- Holder for a gimbal's reference sensor; it also acts as a dummy load, so it should weigh 150 to 250 g. Origin where the gimbal's axes meet, y along the fast axis, z up.
- It stands on a flat bed at z = -27.5, with four M4 threads on a 36 mm square. An upright wall at y = -25 can square it.
- Sensor board: 32 x 20 x 1.6 mm, two M3 holes 24 mm apart along y. Its lower face carries the chip and must lie at z = 0.
- The board's cable, with a small plug, arrives from +y near z = -11.
- Its centre of mass should be within 1 mm of the fast axis, which turns at 300 rpm.
- Keep within 42 mm of that axis.
- 10 a year.

Weight in a small space asks for brass, and C360 turns well. The same shape in aluminium would be only about 60 g; in brass it is about 190 g.

The can is turned 42 mm across with 2 mm walls, from a blank that leaves a 64 mm foot. The foot is then milled to 48 x 50 mm, so its edge sits against the wall at y = -25. It is 4 mm thick, and the screw heads clear the can by about 1 mm.

The board hangs from the roof on two 15 mm standoffs. That puts the roof's underside 44.1 mm above the bed and the chip's face at z = 0. The roof is 6 mm thick, for two M3 threads and as a counterweight to the foot: the bare can's centre of mass comes out about 0.4 mm above the axis.

An 8 mm port, 16 mm above the bed, passes the plug.

The part in FreeCAD (millimetres):

```python
"""Sensor can. The rig's own test item, balanced about its sensor. Its foot seats on the bed, square against the upright wall at y = -25 (the near cheek); any other payload takes its place and its four screws. Here z = 0 is the bed, 27.5 mm under the brief's origin; the roll axis is the brief's fast axis."""

import math
import FreeCAD as App
import Part
from FreeCAD import Vector

EDGE, LEAD = 0.3, 0.5  # broken edge at the bore's mouth; chamfer round the roof
CLEAR = {2.5: 2.9, 3: 3.4, 4: 4.5, 5: 5.5, 6: 6.6}  # clearance holes
PAYLOAD = (64, 48, 55)  # the largest item under test: across the table, along the roll axis, and high
TABLE_DROP = PAYLOAD[2] / 2  # the bed lies so far under the roll axis that the payload's middle is where the three axes meet
TABLE_FROM = -35
TABLE_W = 48
CHEEK_T = 10
CAN_D, CAN_WALL, CAN_ROOF = 42, 2, 6
CAN_FLANGE_T, CAN_FLANGE_R, CAN_BLANK_D, CAN_PORT, CAN_PORT_Z = 4, 7, 64, 8, 16  # its foot, as milled and as turned; the port passes the sensor's plug
STANDOFF_L = 15
PAYLOAD_PITCH = 36
PCB = 1.6
SMALL_HOLES = 24
CAN_H = TABLE_DROP + PCB + STANDOFF_L + CAN_ROOF  # the face that carries the sensor lies on the roll axis


def polar(radius, *angles):
    return [(radius * math.cos(math.radians(a)), radius * math.sin(math.radians(a))) for a in angles]


def half_section(*corners):
    """The half section of a turned piece. A corner is (diameter, z), or (diameter, z, chamfer)."""
    plain, points = [Vector(c[0] / 2, 0, c[1]) for c in corners], []
    for k, (corner, here) in enumerate(zip(corners, plain)):
        beside = (plain[k - 1], plain[(k + 1) % len(plain)])
        points += [here + (p - here).normalize() * corner[2] for p in beside] if len(corner) > 2 else [here]
    return Part.Face(Part.makePolygon(points + [points[0]]))


ALONG_Y = polar(SMALL_HOLES / 2, 90, 270)
CORNERS = [(1, -1), (1, 1), (-1, 1), (-1, -1)]
PAYLOAD_HOLES = [(x * PAYLOAD_PITCH / 2, y * PAYLOAD_PITCH / 2) for x, y in CORNERS]


def can_blank():
    inner, roof = CAN_D - 2 * CAN_WALL, CAN_H - CAN_ROOF
    section = half_section((inner, 0, EDGE), (CAN_BLANK_D, 0), (CAN_BLANK_D, CAN_FLANGE_T), (CAN_D, CAN_FLANGE_T), (CAN_D, CAN_H, LEAD), (0, CAN_H), (0, roof), (inner, roof))
    return section.revolve(Vector(0, 0, 0), Vector(0, 0, 1), 360)


def can_outline(height):
    depth = -2 * (TABLE_FROM + CHEEK_T)
    block = Part.makeBox(TABLE_W, depth, height, Vector(-TABLE_W / 2, -depth / 2, 0))
    upright = [e for e in block.Edges if e.BoundBox.ZLength > height / 2]
    return block.makeFillet(CAN_FLANGE_R, upright)


can = can_blank().common(can_outline(CAN_H))
holes = [Part.makeCylinder(CLEAR[4] / 2, CAN_FLANGE_T + 2, Vector(x, y, -1)) for x, y in PAYLOAD_HOLES]
holes += [Part.makeCylinder(1.5, CAN_ROOF + 2, Vector(x, y, CAN_H - CAN_ROOF - 1)) for x, y in ALONG_Y]
holes.append(Part.makeCylinder(CAN_PORT / 2, CAN_D, Vector(0, CAN_D / 4, CAN_PORT_Z), Vector(0, 1, 0)))

result = can.cut(holes).removeSplitter()
Part.show(result)
```
